- Lies over one side of a small gripper's gear train and keeps gears and rack from lifting. The datum is the jaw's pivot axis; heights are from the top of the pivot's sleeve.
- The cover rests on that sleeve, 10.92 mm across, and an M6 screw with a 14 mm head goes down through it.
- Idler pin: 4 mm across, 13.7 mm behind the pivot and 7 mm inward. Its end stands 1.5 mm up. The cover must keep this pin in, and must not turn.
- To be covered: the idler, 7.1 mm in radius, and the edge of a rack that begins 12 mm inward. All of them run 0.3 mm below the cover.
- A block on the rack comes as near as 28.6 mm behind the pivot.
- The middle plane, 20 mm inward, belongs to a second cover beyond it.
- Load: about 6 N upward from the rack.
- 150 a year.

A single screw holds the cover, so something else must stop it from turning. The idler's pin is already there. A blind seat in the underside, 4.2 mm across and 1.7 mm deep, fits over its end, fixes the angle and keeps the pin from creeping out.

The outline is an oval 20 mm wide and 34.5 mm long, turned 34° inward from straight back. It ends 22 mm behind the pivot, clear of the block on the rack, and 1.9 mm short of the middle plane. On the way it covers the idler and about 6 mm of the rack.

At 2.5 mm thick, 0.8 mm remain over the pin. The rack's 6 N act about 20 mm from the clamped middle, so 120 N mm / 21 mm³ gives 6 MPa, which PETG carries easily.

It is printed solid and top down, so that the pin's seat opens upward and comes out clean. The screw hole is 6.6 mm.

The model, in CadQuery:

```python
"""Right cover."""

import math
import cadquery as cq

CLEAR_D = 6.6
RUN_PLAY = 0.3                  # here the lead-in of the pin's seat
DECK_Z = 16.8
JAW_X, JAW_Y = -119, 20
JAW_SLEEVE_L = 5.1
COVER_W, COVER_REACH, COVER_ANGLE, COVER_T = 20, 14.5, 34, 2.5
MODULE = 1.25
JAW_TEETH = 15
IDLER_TEETH = 9
IDLER_SHIFT = 0.3
RACK_PITCH_Y = 7
PIN_D = 4
PIN_DEPTH = 5.4
IDLER_PIN_L = 12
PIN_PLAY = 0.2                              # in a cover
IDLER_R, JAW_R = MODULE * IDLER_TEETH / 2, MODULE * JAW_TEETH / 2
IDLER_Y = RACK_PITCH_Y + IDLER_R + IDLER_SHIFT * MODULE
IDLER_X = JAW_X + math.sqrt((IDLER_R + JAW_R + IDLER_SHIFT * MODULE) ** 2 - (JAW_Y - IDLER_Y) ** 2)
COVER_Z = DECK_Z + JAW_SLEEVE_L
PIN_Z = DECK_Z - PIN_DEPTH


def hole_tool(x, y, d, depth, lead):
    """A flat-bottomed hole with a lead-in, up from z = 0."""
    return (
        cq.Workplane("XZ", origin=(x, y, 0))
        .polyline([(0, 0), (d / 2 + lead, 0), (d / 2, lead), (d / 2, depth), (0, depth)])
        .close()
        .revolve(360, (0, 0), (0, 1))
    )


side = 1

seat = hole_tool(
    IDLER_X - JAW_X,
    side * (IDLER_Y - JAW_Y),
    PIN_D + PIN_PLAY,
    PIN_Z + IDLER_PIN_L + PIN_PLAY - COVER_Z,
    RUN_PLAY,
)

result = (
    cq.Workplane("XY")
    .center(COVER_REACH / 2, 0)
    .slot2D(COVER_REACH + COVER_W, COVER_W)
    .extrude(COVER_T)
    .rotate((0, 0, 0), (0, 0, 1), -side * COVER_ANGLE)
    .cut(cq.Workplane("XY").circle(CLEAR_D / 2).extrude(COVER_T))
    .cut(seat)
)
```
